- Locks a conveyor's hinge: a lever's M8 stud pulls it outward in a rail's T-slot until it meshes with a plate lying on the rail.
- Slot, from the rail's face: 15.4 mm wide to 1 mm depth, mouth 8.2 mm wide to 4.5 mm, 20 mm wide to 7.75 mm, narrowing to 11 mm at the floor, 12.25 mm deep. It points at the hinge axis, 100 mm away.
- Plate: radial 90 degree vees, 0.8 mm deep, every 0.75 degrees, in bands 6.5 mm long around radii 85 and 115 mm.
- Disc springs, 23 mm across, sit round the stud in a 23.5 mm pocket through the lips and push the nut inward.
- Three quarters of a turn of the lever must free it.
- Load: 1.9 kN across the slot, 4 kN from the lever.
- Four per machine, 1,200 a year, in dusty halls.

Friction alone is not to hold this hinge, so the nut carries teeth. Fine ridges under 1.9 kN need a strong steel: I mill it from 42CrMo4, tap it M8 and zinc plate it.

The body is 36 x 18 x 6.8 mm, bevelled to follow the slot's floor. It can sink 0.95 mm. The ridges stand 0.7 mm out of the rail, and three quarters of a turn gives 0.94 mm, so they come free.

A neck 7.8 mm wide fits the mouth with 0.2 mm a side and keeps the ridges pointing at the hinge. Its middle 24 mm is cut away for the springs, which sit in a recess 0.9 mm deep. Two ends of 6 mm remain, and they meet the lips outside the pocket: 1.9 kN on 2 x 6 x 3.5 mm is 45 MPa on the rail.

The shoulders left beside the recess have about 160 mm², so the lever's 4 kN presses the lips with 25 MPa at most.

The part in OpenSCAD (millimetres):

```openscad
// Ridge nut. A clamping lever's nut for slot I8: its shoulders bear on z = 0, and its ridges point to the hinge.
// As the lever is undone by three quarters of a turn, the release spring pushes them out of the plate's serration.

$fn = 96;
eps = 0.01;

SIDE_SLOT = [4.5, 20, 12.25, 11];  // slot I8: lip, width under it, depth, width of the floor
LOCK_R = 100;  // from the hinge axis to the lever's stud
NOTCH_STEP = 0.75;  // degrees between the vees that keep the hinge's angle; they leave no flats
NOTCH_DEPTH = 0.8;
RIDGE_NUT_L = 36;
RIDGE_NUT_W = 18;
RIDGE_NUT_T = 6.8;
RIDGE_NUT_BEVEL = 3.7;
NECK_W = 7.8;
NECK_GAP = 24;
RIDGE_H = 0.7;  // the nut's ridges stand out of the rail's slot
NOTCH_RS = [for (s = [-1, 1]) LOCK_R + s * (RIDGE_NUT_L + NECK_GAP) / 4];  // two bands, with the disc springs between them
NOTCH_L = (RIDGE_NUT_L - NECK_GAP) / 2 + 0.5;
SPRING_SEAT_D = 23.8;
SPRING_SEAT = 0.9;

// Angles round the hinge, in steps, for the width of the nut's neck
spare = NECK_W / (2 * LOCK_R - RIDGE_NUT_L) * 180 / PI;
last = ceil(spare / NOTCH_STEP);
RIDGES = [for (k = [-last:last]) k * NOTCH_STEP];
RIDGE_Z = SIDE_SLOT[0] + RIDGE_H;

root = RIDGE_Z - NOTCH_DEPTH;
half = [
    [NECK_W / 2, root],
    [NECK_W / 2, 0],
    [RIDGE_NUT_W / 2, 0],
    [RIDGE_NUT_W / 2, RIDGE_NUT_BEVEL - RIDGE_NUT_T],
    [RIDGE_NUT_W / 2 - RIDGE_NUT_BEVEL, -RIDGE_NUT_T]
];

// A radial vee along x, with its foot sunk into the neck
module vee() {
    rotate([90, 0, 90])
        linear_extrude(NOTCH_L, center = true)
            polygon([
                [-NOTCH_DEPTH, -eps], [NOTCH_DEPTH, -eps],
                [NOTCH_DEPTH, 0], [0, NOTCH_DEPTH], [-NOTCH_DEPTH, 0]
            ]);
}

// Radial vees that stand on z = 0, round the origin
module serration(angles) {
    for (angle = angles, r = NOTCH_RS)
        rotate([0, 0, angle])
            translate([r, 0, 0])
                vee();
}

module ridges() {
    intersection() {
        translate([-LOCK_R, 0, root])
            serration(RIDGES);
        translate([-RIDGE_NUT_L / 2, -NECK_W / 2, 0])
            cube([RIDGE_NUT_L, NECK_W, 2 * RIDGE_Z]);
    }
}

module section() {
    polygon(concat(half, [for (i = [len(half) - 1:-1:0]) [-half[i][0], half[i][1]]]));
}

module nut() {
    difference() {
        union() {
            rotate([90, 0, 90])
                linear_extrude(RIDGE_NUT_L, center = true)
                    section();
            ridges();
        }
        translate([-NECK_GAP / 2, -NECK_W, 0])
            cube([NECK_GAP, 2 * NECK_W, 2 * RIDGE_Z]);
        translate([0, 0, -SPRING_SEAT])
            cylinder(d = SPRING_SEAT_D, h = SPRING_SEAT + eps);
        translate([0, 0, -RIDGE_NUT_T - 1])
            cylinder(r = 4, h = RIDGE_NUT_T + 2);  // M8
    }
}

nut();
```
